- Hold a flat glass window level under a downward-looking camera, inside the curved belly of a drone.
- Datum: the lens axis, at station 150 aft of the nose; heights from the wing's chord plane.
- Glass: 62 mm across, 2 mm thick, on a tape ring 62 x 55 x 0.6 mm. The tape's underside lies at -63.
- Above it, the 54 mm lens ends at -58.
- Belly skin, inner face on the centre line: -65.2 at station 114, -71.6 at 150, -76.1 at 186. It rises to -65.7 at 36 mm to either side of the axis.
- The skin has a 57 mm round hole on the axis.
- Load: the 15 g glass at a 54 g landing, about 8 N. The drone lands on its back, so this pulls the glass up, off its seat.
- Keep dust out; surfaces to 50 °C.
- Yearly need: 200.

One face must be flat for the glass while the other follows a belly that falls 11 mm over the ring's length. That wedge, curved both ways, suits PA12 printed from powder: no tool, and the skin's shape is copied directly.

The ring is 72 mm across, so it overlaps the 57 mm hole by 7.5 mm all round for bonding. It follows the skin with 0.1 mm to spare. A 64 mm recess gives the glass 1 mm all round, and its floor at -63 is the tape's seat. A 54 mm bore leaves that seat 5 mm wide and over 2 mm thick at its thinnest.

The rim ends at -60.5, just below the top of the glass, so it stays 2.5 mm clear of the lens. The 8 N at landing pulls on the tape, but spreads over the whole ring: 640 mm2, so 0.012 N/mm2, which is little for double-sided tape.

CAD program (CadQuery, mm):

```python
"""Window bezel.

The origin is at the nose, on the chord plane, with z up. A station is a distance aft of the nose, so y = -station, and the lens axis stands at y = -150.
"""

import math
import cadquery as cq

TOP, BELLY = 1, -1
FAR = 200  # length of a cut that goes right through
SPAN, FIN_T = 2000, 2.5
ROOT, TIP = 170, SPAN / 2 - FIN_T
ROOT_LE, ROOT_TE, TIP_LE, TIP_TE = 270, 672, 727, 929
WEDGE, STRAIGHT, LAND = 0.085, 0.7, 0.3  # 10% aerofoil, straight behind 70% of the chord
CAMBER = 9  # reflexed; it runs out toward the tip, which gives the washout
ROW = 10
CREST = 0.31
BODY_ROWS = [
    (0, 881, 0, 60, 80), (2, 879, 0, 60, 80), (6, 875, 0, 59, 79), (12, 868, 0, 57, 77), (20, 858, 0, 55, 74),
    (30, 842, 0.05, 50, 68), (43, 820, 0.15, 43, 59), (62, 794, 0.3, 33, 47), (102, 766, 0.5, 23, 33),
    (151, 740, 0.7, 14, 21), (184, 720, 0.85, 8, 12), (209, 704, 0.95, 4, 6), (225, 692, 1, 2, 3), (238, 684, 1, 1, 1),
    (249, 677, 1, 0, 0), (257, 673, 1, 0, 0), (264, 671, 1, 0, 0), (ROOT_LE, ROOT_TE, 1, 0, 0)]
POD_TAPER = {TOP: 0.45, BELLY: 0.55}
CAMERA_S = 150
WINDOW_D = 56
GLASS_D = 62
GLASS_T = 2
GLASS_Z = -63
FIT = 0.1
BEZEL_Z = GLASS_Z + GLASS_T + 0.5


def row(x):
    """Leading edge, trailing edge, share of aerofoil and pod heights at x: a smooth curve along the rows, straight on the panel."""
    x = abs(x)
    if x >= ROOT:
        f = (x - ROOT) / (TIP - ROOT)
        return ROOT_LE + f * (TIP_LE - ROOT_LE), ROOT_TE + f * (TIP_TE - ROOT_TE), 1, 0, 0
    rows = [BODY_ROWS[1], *BODY_ROWS, [2 * b - a for a, b in zip(*BODY_ROWS[-2:])]]
    k, f = int(x // ROW), x % ROW / ROW
    weights = ((1 - f) ** 3, 3 * f ** 3 - 6 * f * f + 4, -3 * f ** 3 + 3 * f * f + 3 * f + 1, f ** 3)
    return [sum(w * v for w, v in zip(weights, column)) / 6 for column in zip(*rows[k:k + 4])]


def ordinate(x, t, side):
    """How far the inside of the skin stands from the chord plane at the share t of the chord."""
    le, te, share, above, below = row(x)
    v = min(t / STRAIGHT, 1)
    camber = CAMBER * min((TIP - abs(x)) / (TIP - ROOT), 1)
    foil = (1 - t) * ((te - le) * WEDGE * math.sqrt(v * (2 - v)) + side * camber * 27 / 4 * v * (1 - v) ** 2)
    u = abs(t - CREST) / (CREST if t < CREST else 1 - CREST)
    pod = math.sqrt(max(1 - u * u, 0)) if t < CREST else (1 - POD_TAPER[side] * u * u) * math.sqrt(max(1 - u ** 20, 0))
    return LAND + share * foil + (above if side == TOP else below) * pod


def height(x, s, side, out=0):
    """The same at station s, for a face that lies `out` outside it."""
    le, te = row(x)[:2]
    inside = ordinate(x, min(max((s - le) / (te - le), 0), 1), side)
    return inside + out * math.hypot(1, *slopes(x, s, side)) if out else inside


def slopes(x, s, side):
    return height(x + 0.5, s, side) - height(x - 0.5, s, side), height(x, s + 0.5, side) - height(x, s - 0.5, side)


def layer(side, low, high, d, station):
    """A sheet that follows the skin between two distances from its inside, a little larger than a circle d at the station."""
    wires = []
    n = max(12, round(d / 6))
    steps = [-d / 2 - 1 + (d + 2) * i / n for i in range(n + 1)]
    parameters = list(range(n + 1))
    for x in steps:
        a, b = ([cq.Vector(x, -(station + k), side * height(x, station + k, side, out)) for k in steps]
                for out in (low, high))
        wires.append(cq.Wire.assembleEdges([
            cq.Edge.makeSpline(a, parameters=parameters), cq.Edge.makeLine(a[-1], b[-1]),
            cq.Edge.makeSpline(b[::-1], parameters=parameters), cq.Edge.makeLine(b[0], a[0])]))
    return cq.Solid.makeLoft(wires)


result = (
    cq.Workplane("XY", origin=(0, -CAMERA_S, BEZEL_Z))
    .circle((GLASS_D + 10) / 2)
    .extrude(-FAR)
    .faces(">Z")
    .workplane()
    .cboreHole(WINDOW_D - 2, GLASS_D + 2, BEZEL_Z - GLASS_Z)
    .intersect(cq.Workplane(obj=layer(BELLY, -20, -FIT, GLASS_D + 10, CAMERA_S)))
)
```
